- Upright at the left of a dispensing robot; it holds one end of the beam on which the head runs.
- Datum: inner face; y from the post's middle, z from the base's underside.
- Base side: M6 threads at y ±32, z 23 and 81; 5 mm dowels at y ±41, z 81.
- Beam end, z 365 to 465: M6 threads at y −23 (z 384, 446) and y 15 (z 371, 459); 3 mm dowels at y −18, z 400 and 430.
- Beam covers lie on the planes y ±53; M4, 17 out from the inner face, z 399.5 and 430.5.
- Two M4 buffer studs, 6 long, at y −48, z 387 and 443.
- A 2 kg controller: M4 at y −31 and 39, z 136 and 302.
- Cables pass from beam to base through 30 mm openings at y 24, z 415 and y 0, z 52, out of sight.
- Its share of load: 31 N sideways in running, 350 N when the head hits its stop.
- 400 a year.

Cables must run inside and bolts must be reachable, so the post is a channel that opens outward, extruded in 6063 and sawn to 465. Threads in the flange edges and ends take the lids that close it.

The section is 106 x 25 with a 6 mm web and 8 mm flanges, I ≈ 43,000 mm⁴. Between base bolts and beam 284 mm are free. With both ends held, 31 N moves the top by 31 × 284³ / (12 × 70,000 × 43,000) = 0.02 mm. The stop load gives 350 × 142 × 18 / 43,000 = 21 MPa.

Each dowel pair meets one round hole and one slot, so the post is located without fighting the pins' spacing. The buffer studs fall on the front flange, where the metal is deep enough for 7.5 mm of thread; the web alone is 6. Holes for base and beam are milled in one set-up to keep them true to each other.

CAD program (build123d, mm):

```python
"""Left post."""

import itertools
from build123d import *

UP = (0, 0, 1)
DOWN = (0, 0, -1)
RIGHT = (1, 0, 0)
BACK = (0, 1, 0)


def pm(size, about=0):
    """The two places that lie a size to either side."""
    return (about - size, about + size)


def grid(*axes):
    """Every combination of the coordinates; each is one number or several."""
    return list(itertools.product(*[a if isinstance(a, (tuple, list)) else (a,) for a in axes]))


def row(count, pitch, about=0):
    return tuple(about + (k - (count - 1) / 2) * pitch for k in range(count))


PITCH = {3: 0.5, 4: 0.7, 5: 0.8, 6: 1, 8: 1.25}
CLEAR = {3: 3.4, 4: 4.5, 5: 5.5, 6: 6.6, 8: 9}
DOWEL_SLIP = {3: 3.05, 5: 5.04}
FOOT_H, TRAY_T = 22, 2
BASE_Z = FOOT_H + TRAY_T
BASE_H = 111
BASE_HALF = 230
SIDE_PADS = (23, 81)
WIRE_WAY_Z = 52
POST_WAY = 30
POST_FRONT = 408
POST_DEPTH = 106
POST_W = 25
POST_WEB = 6
POST_FLANGE = 8
POST_Y = POST_FRONT + POST_DEPTH / 2
BEAM_Z = 439
BEAM_H = 100
BEAM_WEB_Y = 446
BEAM_TOP = BEAM_Z + BEAM_H / 2
POST_H = BEAM_TOP - BASE_Z
POST_RIM = pm((POST_DEPTH - POST_FLANGE) / 2)
POST_BOLTS, POST_CAP_X, POST_COVER_Z = pm(32), 20, row(3, 210, POST_H / 2)
BEAM_BOSS_W = -30
BEAM_BOLTS, BEAM_DOWELS = grid(pm(31), 8) + grid(pm(44), BEAM_BOSS_W), grid(pm(15), 3)  # v, w
POST_DOWELS, POST_WAY_Y = grid(pm(41), SIDE_PADS[1]), 485  # the dowels set the bridge square to Y and upright
X_COVER_SCREW = 247
STRIP_SCREWS = pm(15.5)
CARRIAGE_W = 29
BUFFERS = grid(pm(28), 33)
CHEEK_H = 25
X_CARRIAGE_T = 8
Z_BACK = BEAM_WEB_Y - CARRIAGE_W - X_CARRIAGE_T - CHEEK_H
CASE, CASE_FOOT_H = (80, 150, 216), 10
CASE_AT = (CASE[0] / 2 + CASE_FOOT_H - BASE_HALF, Z_BACK + 6)
CASE_FEET = grid((40, 110), (25, 191))


def aimed(points, out=UP, frame=Location()):
    """Places at the points of a frame, with their z along out."""
    return [frame * Location(Plane(p, x_dir=BACK if abs(out[0]) > 0.9 else RIGHT, z_dir=out)) for p in points]


def sideways(points, x):
    return [(x, y, z) for y, z in points]


def around(centres, pattern):
    return [(x + a, y + b) for x, y in centres for a, b in pattern]


def mirrored(half):
    """A whole outline from its right half."""
    return half + [(-p[0], *p[1:]) for p in half[::-1] if p[0]]


def outline(points, plane=Plane.XY):
    """A sketch through corners (x, y) or (x, y, radius)."""
    turn = sum(a[0] * b[1] - b[0] * a[1] for a, b in zip(points, points[1:] + points[:1]))
    with BuildSketch(plane) as sketch:
        Polygon(*[p[:2] for p in (points if turn > 0 else points[::-1])], align=None)
        for x, y, radius in (p for p in points if len(p) == 3):
            fillet(sketch.vertices().sort_by_distance((x, y, 0))[0], radius)
    return sketch.sketch


def rod(d, z0, z1, mode=Mode.ADD):
    with Locations((0, 0, (z0 + z1) / 2)):
        Cylinder(d / 2, abs(z1 - z0), mode=mode)


def slab(size, radius, points, out, depth, mode=Mode.ADD):
    """Rounded rectangles at the points, drawn along out by depth."""
    with BuildSketch(*[Plane(p) for p in aimed(points, out)]) as sketch:
        RectangleRounded(*size, radius)
    extrude(sketch.sketch, depth, dir=out, mode=mode)


def window(size, radius, points, out, depth):
    slab(size, radius, points, out, -depth, Mode.SUBTRACT)


def drill(d, points, out, depth):
    """Holes that open toward out at the points."""
    with Locations(*aimed(points, out)):
        rod(d, -depth, 0, Mode.SUBTRACT)


def blind_tap(m, points, out, depth, core=None):
    drill(m, points, out, depth)
    drill(m - PITCH[m], points, out, core or depth + 2 * PITCH[m])


def lead_in(d, points, out, size=0.4):
    """Chamfers the mouths of bores."""
    with Locations(*aimed(points, out)):
        Cone(d / 2 - size, d / 2 + size, 2 * size, align=(Align.CENTER, Align.CENTER, Align.MAX), mode=Mode.SUBTRACT)


def dowel_hole(d, points, out, depth):
    drill(d, points, out, depth)
    lead_in(d, points, out)


def beam_end(points):
    """The beam's (v, w) as a post's (y, z)."""
    return [(BEAM_WEB_Y - w - POST_Y, BEAM_Z + v - BASE_Z) for v, w in points]


POST_BOLT_HOLES = grid(POST_BOLTS, SIDE_PADS)
POST_WAYS = sideways([(0, WIRE_WAY_Z), (POST_WAY_Y - POST_Y, BEAM_Z - BASE_Z)], 0)
CASE_MOUNTS = around([(CASE_AT[1] - POST_Y, BASE_H)], CASE_FEET)


def post_section(side):
    """A channel that opens outward; x from the inner face, y from the middle."""
    half = POST_DEPTH / 2
    section = mirrored([(half, 0, 1), (half, POST_W), (half - POST_FLANGE, POST_W), (half - POST_FLANGE, POST_WEB, 1)])
    return [(side * p[1], p[0], *p[2:]) for p in section]


side = -1

half, inward = POST_DEPTH / 2, (-side, 0, 0)
with BuildPart() as part:
    extrude(outline(post_section(side)), POST_H)
    drill(CLEAR[6], sideways(POST_BOLT_HOLES + beam_end(BEAM_BOLTS), side * POST_WEB), (side, 0, 0), POST_WEB)
    for d, dowels, slot, corner in ((3, beam_end(BEAM_DOWELS), (DOWEL_SLIP[3], 5), 1.2), (5, POST_DOWELS, (6, DOWEL_SLIP[5]), 1.7)):
        locating, clocking = sideways(dowels, 0)
        dowel_hole(DOWEL_SLIP[d], [locating], inward, POST_WEB)
        window(slot, corner, [clocking], inward, POST_WEB)  # takes up the scatter of the dowels' spacing
    blind_tap(4, sideways(beam_end(BUFFERS), 0), inward, 7.5)
    blind_tap(3, grid(side * POST_W, POST_RIM, POST_COVER_Z), (side, 0, 0), 7)
    for way in (-1, 1):
        drill(4, grid(side * (X_COVER_SCREW - BASE_HALF), way * half, [BEAM_Z - BASE_Z + v for v in STRIP_SCREWS]), (0, way, 0), POST_FLANGE)
    for z, out in ((0, DOWN), (POST_H, UP)):
        blind_tap(4, grid(side * POST_CAP_X, POST_RIM, z), out, 8)
    if side < 0:  # the cables' way and the controller's screws
        drill(POST_WAY, POST_WAYS, RIGHT, POST_WEB)
        drill(CLEAR[4], sideways(CASE_MOUNTS, 0), RIGHT, POST_WEB)

result = part.part
```
